- Houses the drive that bends a humanoid's right elbow, and hangs from the upper arm.
- Datum: elbow axis (x) where it crosses the arm's long axis (z up); x to the robot's left, y back.
- Elbow cap above: a channel with its floor at z = 42 and cheeks from y = ±26 outward, down to z = 27, from x = 10 to -36. From x = 10 inboard the cap is hollowed to a radius of 48 about the elbow axis, for the drum's ribs. M4 screws through both cheeks at x = 2 and -28, z = 34. Screw heads in its floor, within 17 of the z axis, stay above z = 42.
- Drive: output face at x = -42; gear case from x = 33.3 inboard, six M4 on an 84 circle. Bonded metal sleeve 57 across, flange 70 x 3.7. Motor 36 across, 56 to the rear, 10° up.
- Circuit board: 46 square, 27 from the axis, 44° below the rear.
- Torque: 23 N m with a full hand, 70 at peak.
- Five a year, dry air.

A drum for the drive with a block on top answers both neighbours. The drum is 76 across, with ribs for the M4 inserts. Where the cap's channel comes down, I cut the drum off at z = 26 and set a block there, 52 wide, up to the channel's floor at z = 42.

The elbow's torque pulls on the two cheeks: with a full hand 23 / 0.052 = 440 N a side, or 220 N a screw. On an insert 5 across and 8 long that is 5.5 MPa, which PA12 carries for good. A 70 N m peak gives 17, acceptable for moments only.

Next to the block one rib would still stand above z = 42, so a round cut, 35 across, keeps it away from the cap's screw heads. The board gets a flat bay low at the back. Sintered nylon forms all this in one piece, which at five a year beats milling from several sides.

The model, in FreeCAD:

```python
"""Elbow housing right."""

import math
import FreeCAD as App
import Part
from FreeCAD import Vector

BEARINGS = {"6808": (40, 52, 7), "6806": (30, 42, 7)}  # ISO 15
INSERT_LENGTH = {3: 6, 4: 8, 5: 10}
TIP_ROOM = 2        # free depth behind an insert
PRINT_PLAY = 0.3    # on the diameter, between a printed spigot and its bore
RIB_ANGLES = (30, 90, 150, 210, 270, 330)
SIDE_GAP = 1        # between turning and standing faces
MAGNET_LENGTH = 6
BOARD_SIDE = 46
BOARD_HOLES = [(-19, 0), (19, 0)]
BOARD_SENSOR_Y = -19

# Medium drive
length, drum_d, rib_circle, rib_d, bolt, bolt_length = 108, 76, 84, 10, 4, 40
idler_boss, floor = 8, 6
module, pinion_teeth, wheel_teeth, gear_width = 1, 38, 74, 5
ring_width, flange = 12.7, 8
register_d, sleeve_flange = 70, 3.7
board_r, motor_d = 27, 36

offset = module * (pinion_teeth + wheel_teeth) / 2
gear_z = idler_boss + SIDE_GAP / 2
floor_z = gear_z + gear_width + SIDE_GAP / 2
ring_z = floor_z + floor
drum_z = ring_z + ring_width
hub_d, seat_d, seat_width = BEARINGS["6808"]
sleeve_d = seat_d + 5
flange_z = math.ceil(drum_z) + SIDE_GAP
bearing_z = flange_z + flange + SIDE_GAP
magnet_z = bearing_z + seat_width + 3
board_z = magnet_z + MAGNET_LENGTH / 2 - BOARD_SENSOR_Y

TWIST_HUB_D, TWIST_SEAT_D, TWIST_WIDTH = BEARINGS["6806"]
ELBOW_DROP = 62
ELBOW_FACE_X = 42
ELBOW_MOTOR_RISE = 10
ELBOW_BLOCK_HALF = 26
ELBOW_BLOCK_TOP = 42
ELBOW_TAB_X = (-10, 36)
BOARD_ANGLE = -54
X, Y, Z = Vector(1, 0, 0), Vector(0, 1, 0), Vector(0, 0, 1)


def polar(radius, angle, centre=Vector(0, 0, 0)):
    return centre + Vector(radius * math.cos(math.radians(angle)), radius * math.sin(math.radians(angle)), 0)


def placed(shape, place):
    return shape.transformed(place.toMatrix())


def rounded_box(low, high, axis, radius):
    """A box between two corners, its edges along an axis rounded."""
    size = high - low
    box = Part.makeBox(size.x, size.y, size.z, low)
    edges = [e for e in box.Edges if abs(e.tangentAt(e.FirstParameter).dot(axis)) > 0.99]
    return box.makeFillet(radius, edges)


def insert_hole(size, reach, mouth, way):
    """Room for an insert and for the tip of a screw that reaches so far into the work."""
    depth = INSERT_LENGTH[size]
    seat = Part.makeCylinder((size + 1) / 2, depth, mouth, way)
    return seat.fuse(Part.makeCylinder((size + 0.4) / 2, max(depth, reach) + TIP_ROOM, mouth, way))


def ribbed_circle():
    """The drum's circle with tapered ribs, their roots rounded."""
    drum_r, rib_r, root_r, fillet_r = drum_d / 2, rib_d / 2, rib_d, 4
    root = drum_r - rib_d
    spread = math.degrees(math.acos((root_r - rib_r) / (rib_circle / 2 - root)))
    # angle from the rib to the centre of its root fillet
    reach = root * math.cos(math.radians(spread)) + root_r + fillet_r
    turn = spread - math.degrees(math.acos(reach / (drum_r + fillet_r)))
    edges = []
    for angle in RIB_ANGLES:
        spot = polar(rib_circle / 2, angle)
        first, second = [
            [polar(fillet_r, angle + side * t + 180, polar(drum_r + fillet_r, angle + side * turn))
             for t in (turn, (turn + spread) / 2, spread)]
            for side in (-1, 1)]
        tip = [polar(rib_r, angle + t, spot) for t in (-spread, 0, spread)]
        edges += [
            Part.Arc(*first).toShape(),
            Part.LineSegment(first[2], tip[0]).toShape(),
            Part.Arc(*tip).toShape(),
            Part.LineSegment(tip[2], second[2]).toShape(),
            Part.Arc(*second[::-1]).toShape(),
            Part.Arc(*[polar(drum_r, angle + t) for t in (turn, 30, 60 - turn)]).toShape(),
        ]
    return Part.Face(Part.Wire(edges))


def board_bay():
    """Room for a joint board: open above it, and a well for its underside between two screw seats."""
    half = BOARD_SIDE / 2 + 0.5
    bay = rounded_box(Vector(-half, -half, -3), Vector(half, half, 45), Z, 2)
    for x, y in BOARD_HOLES:
        low, high = sorted((0.84 * x, 1.5 * x))
        bay = bay.cut(rounded_box(Vector(low, y - 3.2, -3), Vector(high, y + 3.2, 0), Z, 3))
    return bay


def drum_room():
    """What a drive takes out of the link that houses it."""
    back, seat_end = drum_z + sleeve_flange, length - seat_width
    room = [
        Part.makeCylinder((register_d + PRINT_PLAY) / 2, back - drum_z, Vector(0, 0, drum_z)),
        Part.makeCylinder((sleeve_d + PRINT_PLAY) / 2, length - drum_z, Vector(0, 0, drum_z)),
    ]
    for low, high in ((bearing_z + seat_width + 3, board_z - 4), (board_z + 4, seat_end - 4)):  # either side of a rib
        groove = Part.makeCylinder((drum_d - 12) / 2, high - low, Vector(0, 0, low))
        room.append(groove.makeFillet(3, [e for e in groove.Edges if isinstance(e.Curve, Part.Circle)]))
    room.append(Part.makeCylinder(motor_d / 2 + SIDE_GAP, length - drum_z, Vector(offset, 0, drum_z)))
    return room


rise = math.radians(ELBOW_MOTOR_RISE)
ELBOW_DRIVE = App.Placement(
    Vector(ELBOW_FACE_X - length, 0, 0),
    App.Rotation(Vector(0, math.cos(rise), math.sin(rise)), Vector(0, -math.sin(rise), math.cos(rise)), X, "ZXY"))

# The joint board lies in a bay of the housing, its sensor over the ring magnet.
board_place = (App.Placement(Vector(0, 0, 0), App.Rotation(Z, BOARD_ANGLE))
               * App.Placement(Vector(board_r, 0, board_z), App.Rotation(Y, Z, X, "ZXY")))


def make_elbow_housing():
    low, high = ELBOW_TAB_X[0] - 1, ELBOW_FACE_X - SIDE_GAP
    drum = ribbed_circle().extrude(Vector(0, 0, length - SIDE_GAP - drum_z))
    drum.translate(Vector(0, 0, drum_z))
    housing = placed(drum, ELBOW_DRIVE)
    housing = housing.cut(Part.makeBox(high - low, 100, 34, Vector(low, -50, 26)))
    block = rounded_box(Vector(low, -ELBOW_BLOCK_HALF, 20), Vector(high, ELBOW_BLOCK_HALF, ELBOW_BLOCK_TOP), X, 1)
    housing = housing.fuse(block).removeSplitter()

    # under the cap's flange ring and screws
    tools = [Part.makeCylinder((TWIST_HUB_D + 5) / 2, ELBOW_DROP - ELBOW_BLOCK_TOP, Vector(0, 0, ELBOW_BLOCK_TOP))]

    # the drive's bore, board bay and inserts
    tools += [placed(tool, ELBOW_DRIVE) for tool in drum_room()]
    tools.append(placed(board_bay(), ELBOW_DRIVE * board_place))
    for x, y in BOARD_HOLES:
        tools.append(placed(Part.makeCylinder(0.9, 5.9, Vector(x, y, -5.9)), ELBOW_DRIVE * board_place))
    for angle in RIB_ANGLES:
        mouth = polar(rib_circle / 2, angle) + Vector(0, 0, drum_z)
        tools.append(placed(insert_hole(bolt, bolt_length - drum_z, mouth, Z), ELBOW_DRIVE))

    # the cap's inserts
    for side in (-1, 1):
        for x in (-2, 28):
            tools.append(insert_hole(4, 16 - 7, Vector(x, side * ELBOW_BLOCK_HALF, 34), Vector(0, -side, 0)))

    for tool in tools:
        housing = housing.cut(tool)
    return housing.removeSplitter()


part = make_elbow_housing()

result = part.mirror(Vector(0, 0, 0), X)
Part.show(result)
```
